- Purpose: keep a pipetting robot's mast from swinging about a vertical axis on the carriage that holds it.
- Datum: the mast's right side face, at the middle of its 6 mm thickness and level with the middle of the carriage's arm.
- Carriage: its right side is flush with the mast's. The arm, 11 mm high, meets the mast's back; behind it a column's side runs from 11.5 to 40.5 mm behind the datum.
- Arm and mast touch from the side face to 36 mm inboard. Two M4 screws hold them together, 14.5 and 30 mm inboard.
- Beam: its top lies 7.5 mm below the datum, and begins 5 mm behind it.
- Head: slides up and down in front of the mast, its side 0.5 mm inboard of the datum.
- Module: hangs under the head, 80 mm wide. Beside the head its lid lies from 32.5 to 56.5 mm ahead of the datum, and rises to 13.5 mm below it.
- Load: the drive belt pulls sideways with 19 N, and the head may resist 47 mm ahead of the joint.
- Need: 200 a year.

When the head is pushed inboard, the mast tends to turn about the far edge of its joint, 36 mm inboard, so a tie on the near side has the longest lever. Pushed the other way, the mast turns about the near edge, where the strap has almost no lever. There the mast's own M4 screws hold it: even alone, the farther one takes only 19 × 47 / 30 = 30 N. The side faces of mast and carriage are flush, and a flat strap can join them. I laser-cut it from 3.04 mm aluminium 5052, countersink its two holes, then tumble and anodise it.

The strap's pull is at most 19 × 47 / 37.5 = 24 N. At a countersunk hole about 20 mm² of metal is left, so the stress is 1.2 MPa.

One M3 screw goes into the mast's edge. The other enters the column 26 mm further back. Both are countersunk: their cones centre the strap, so it cannot slip by the play of its 3.4 mm holes.

The strap is 11 mm high, like the arm, and passes 2 mm above the beam. At the rear it covers the column's side. At the front it runs 39 mm past the mast screw and ends in a tab 7 mm deep, which stays 1 mm above the module's lid when the head is at its highest.

The model, in build123d:

```python
"""Brace."""

from build123d import *

UP = (0, 0, 1)
RIGHT = (1, 0, 0)
CUT = Mode.SUBTRACT
CLEAR = {2.5: 2.9, 3: 3.4, 4: 4.5, 8: 9}
SLIDERS = {12: (45.4, 27, 13, 3, 20, 20, 3.5), 9: (39.9, 20, 10, 2, 16, 15, 3)}  # length, width, height, gap, hole pitches, thread depth
GANTRY_Y = -86
BEAM_Z = 330
BEAM_FLOOR = 5
X_RAIL_Y = -13
CARRIAGE_X = (-14.5, 21.5)
CARRIAGE_H = 45
ARM_H = 11
BRACE_T = 3.04
CARRIAGE_Z = BEAM_Z + BEAM_FLOOR + SLIDERS[12][2]
HEAD_X = 52
HEAD_Y = -169.5
HEAD_Z = 378
MAST_Y = (41.5, 47.5)
ARM_Z = CARRIAGE_Z + CARRIAGE_H - ARM_H / 2 - HEAD_Z


def at(points, way=UP, x=None):
    """Places at the points, with their z along way."""
    return [Location(Plane(p, x_dir=x, z_dir=way)) for p in points]


def on(frames, places):
    """Each of the places in each of the frames."""
    return [f * p for f in (frames if isinstance(frames, list) else [frames]) for p in places]


def lift(places, height):
    return on(places, [Pos(0, 0, height)])


HEAD = Pos(HEAD_X, HEAD_Y, HEAD_Z)
BRACE_HOLES = on(HEAD, at([(CARRIAGE_X[1], y, ARM_Z) for y in (sum(MAST_Y) / 2, GANTRY_Y + X_RAIL_Y - HEAD_Y)], RIGHT))


def within(frame, places):
    """Places of the product, as seen from a piece's own origin."""
    return on(frame.inverse(), places)


def span(size):
    return -size / 2, size / 2


def drill(places, d, depth):
    with Locations(*places):
        Cylinder(d / 2, depth, align=(Align.CENTER, Align.CENTER, Align.MAX), mode=CUT)


def sink(places, mouth, d, depth):
    """A hole with a countersink of 90 degrees."""
    drill(places, d, depth)
    with Locations(*places):
        Cone(d / 2, mouth / 2, (mouth - d) / 2, align=(Align.CENTER, Align.CENTER, Align.MAX), mode=CUT)


def prism(plane, corners, ends, mode=Mode.ADD):
    """An outline of corners (u, v) or (u, v, radius), between two offsets of the plane."""
    with BuildSketch(plane.offset(ends[0])) as outline:
        Polygon(*[c[:2] for c in corners], align=None)
        for u, v, r in (c for c in corners if len(c) == 3):
            fillet(outline.vertices().sort_by_distance((u, v, 0))[0], r)
    extrude(outline.sketch, ends[1] - ends[0], dir=plane.z_dir, mode=mode)


top, low = span(ARM_H)[::-1]
with BuildPart() as part:
    prism(Plane.YZ, [(40, low, 1), (40, top, 1), (-39, top, 3), (-39, low - 7, 1), (-30, low - 7, 1), (-30, low, 1.5)], (0, BRACE_T))
    sink(lift(within(Pos(BRACE_HOLES[0].position), BRACE_HOLES), BRACE_T), 2.24 * 3, CLEAR[3], BRACE_T)

result = part.part
```
